On the front of a welding robot's shoulder casing, the rim of an iron housing sticks out past the sheet metal. Cover its exposed machined face against spatter.

Zero is the shoulder axis; "ahead" is toward the work.
- The casing's flat front sheet stands 130 mm ahead, from 180 mm below the axis to 127 mm above it.
- The housing's rim has a radius of 182 mm. Its machined face ends the casing on the inner side.
- Cover the rim from 110 mm above the axis to 50 mm below it.
- Sideways, start within 10 mm of that face and run out over the front sheet, which is 258 mm wide. A flat side plate will close the outer end.

Work swings past on a crane, so leave at least 50 mm ahead of the rim for dents. Stay within 300 mm of the axis. The cover turns with the casing and is welded to it. 60 a year.

Spatter and an occasional knock call for thin steel that can be welded to the casing, so this is one strip of 2 mm DC01, laser-cut and folded three times. At 60 a year no press tool is needed.

Seen from the side, the strip leaves the casing 122 mm above the axis and runs level, slopes down to an upright front, and returns to the casing 100 mm below the axis. Spatter rolls off the upper slope, and the sloping underside leaves no ledge.

The front stands 255 mm ahead. Less the sheet, that is 71 mm beyond the 182 mm rim, which gives the dent its room behind the upright front. Behind the underside the room is tightest 50 mm below the axis, where the rim reaches 175 mm ahead. The lowest fold lies 45 mm below the axis and the lower end 100 mm, so the inside of the sheet stands 239 mm ahead there and leaves 64 mm. With both 20 mm higher it would stand at 194 mm and leave only 19 mm of the 50 mm asked. The strip is 235 mm long. The end toward the housing stays open, since the machined face is right behind it. The other end gets the side plate. Folding also stiffens the strip, which is why 2 mm is enough without ribs.

The part in FreeCAD (millimetres):

```python
"""Nose. Zero is the middle of the robot base's foot, not the shoulder axis, which runs along y at x = -320, z = 650.
Ahead is -x, up is +z, and the housing's machined face lies at y = -65."""

import math
import FreeCAD as App
import Part
from FreeCAD import Vector

SHEET = 2
NOSE, NOSE_Y = [(-450, 772), (-530, 772), (-575, 730), (-575, 605), (-451, 550)], (-305, -70)


def outline(points, y):
    """A face across y through corners (x, z, radius)."""
    corners, spots = [], [Vector(p[0], y, p[1]) for p in points]
    for k, (p, here) in enumerate(zip(points, spots)):
        back = (spots[k - 1] - here).normalize()
        on = (spots[(k + 1) % len(spots)] - here).normalize()
        radius, half = p[2], back.getAngle(on) / 2
        if radius:
            leg, rise = radius / math.tan(half), radius / math.sin(half) - radius
            corners.append((here + back * leg, here + (back + on).normalize() * rise, here + on * leg))
        else:
            corners.append((here,))
    edges = []
    for corner, following in zip(corners, corners[1:] + corners[:1]):
        if len(corner) == 3:
            edges.append(Part.Arc(*corner).toShape())
        if (corner[-1] - following[0]).Length > 1e-6:
            edges.append(Part.LineSegment(corner[-1], following[0]).toShape())
    return Part.Face(Part.Wire(edges))


def band(path, t):
    """The section of bent sheet: its thickness lies to the left of the path."""
    spots = [Vector(x, 0, z) for x, z in path]
    ways = [(b - a).normalize() for a, b in zip(spots, spots[1:])]
    right, left = [], []
    for here, before, after in zip(spots, ways[:1] + ways, ways + ways[-1:]):
        side = Vector(-before.z - after.z, 0, before.x + after.x) * (t / (1 + before.dot(after)))
        bend = before.x * after.z - before.z * after.x
        radii = (0, 0) if abs(bend) < 1e-9 else (2 * t, t) if bend > 0 else (t, 2 * t)
        right.append((here.x, here.z, radii[0]))
        left.append((here.x + side.x, here.z + side.z, radii[1]))
    return right + left[::-1]


def fold(path, t, a, b):
    return outline(band(path, t), a).extrude(Vector(0, b - a, 0))


nose = fold(NOSE, SHEET, *NOSE_Y)

result = nose
Part.show(result)
```
